- Front plate of a six-sided, splash-proof controller; it also carries the circuit board.
- Datum: middle of the front; x right, y up, corners at left and right.
- Case: 200 mm across flats, with a foam gasket. Six M4 screws on a 108 mm radius, towards the corners.
- Display: 98 x 74 mm, centred at y 10.
- Five keys under 13 mm silicone caps: x ±11 and ±33 at y −43; x 0 at y −66.
- Three 3 mm light pipes: x 0 and ±30, y 52.
- Board: four M3 spacers with 5 mm studs, at (±22, −62) and (±50, 53).
- Earth screw: M4 x 6 at (76, 0), from behind.
- Printed foil, 177 mm across flats and 0.5 mm thick, over the front; fingers must not lift its edge.
- Wet, sticky hands.
- 300 a year.

The plate has to hold threads, press evenly on a gasket and protect the foil's edge. I choose 8 mm aluminium 6061. Thin sheet would need welded studs and would bow between the screws.

It is 204 mm across flats, so it just overlaps the case. A recess 178 mm across flats and 2 mm deep takes the foil below the surface. The 6 mm left behind it takes the 5 mm studs of the spacers and the earth screw, all in tapped holes that the foil hides.

The window is 99 x 75 mm, half a millimetre clear all round the display. Key holes are 12.5 mm, so the 13 mm caps squeeze in and seal. Light-pipe holes are 3.1 mm. The six case screws have 4.5 mm holes outside the recess and can be undone without touching the foil.

Outline and window are laser-cut; recess and small holes are milled and drilled. The anodising is masked, because the earth connection needs bare metal.

The part in FreeCAD (millimetres):

```python
"""Cover."""

import math

import FreeCAD as App
import Part
from FreeCAD import Vector

CLEAR = {3: 3.4, 4: 4.5, 6: 6.6, 8: 9, 10: 11}  # clearance holes
COVER_AF = 204
COVER_T = 8
COVER_CORNER = 6
FACE_AF = 178
FACE_CORNER = 10
RECESS = 2
PILLAR_R = 108
DISPLAY_Y = 10
KEY_D = 13
LENS_HOLE = 3.1
DISPLAY = (98, 74)
KEY_HOLE = KEY_D - 0.5
KEYS = [(-33, -43), (-11, -43), (11, -43), (33, -43), (0, -66)]
LAMPS = [(-30, 52), (0, 52), (30, 52)]
BOARD_HOLES = [(-22, -62), (22, -62), (-50, 53), (50, 53)]
EARTH_AT = (76, 0)


def polar(radius):
    angles = [math.radians(60 * i) for i in range(6)]
    return [(radius * math.cos(a), radius * math.sin(a)) for a in angles]


def round_corners(solid, radius):
    upright = [e for e in solid.Edges if e.BoundBox.ZLength > solid.BoundBox.ZLength / 2]
    return solid.makeFillet(radius, upright)


def hexagon(across_flats, corner, depth):
    points = [Vector(x, y, 0) for x, y in polar(across_flats / 2 / math.cos(math.radians(30)))]
    face = Part.Face(Part.makePolygon(points + points[:1]))
    return round_corners(face.extrude(Vector(0, 0, -depth)), corner)


def window(size, depth):
    width, height = size
    corner = Vector(-width / 2, DISPLAY_Y - height / 2, -depth)
    return round_corners(Part.makeBox(width, height, depth, corner), 2)


def holes(points, diameter):
    return [
        Part.makeCylinder(diameter / 2, COVER_T, Vector(x, y, -COVER_T))
        for x, y in points
    ]


plate = hexagon(COVER_AF, COVER_CORNER, COVER_T)
recess = hexagon(FACE_AF, FACE_CORNER, RECESS)

result = plate.cut(window([size + 1 for size in DISPLAY], COVER_T)).cut(recess)
result = result.cut(
    holes(polar(PILLAR_R), CLEAR[4])
    + holes(LAMPS, LENS_HOLE)
    + holes(KEYS, KEY_HOLE)
    + holes(BOARD_HOLES, 3)  # M3, under the overlay
    + holes([EARTH_AT], 4)  # M4 for the cover's earth wire
)
Part.show(result)
```
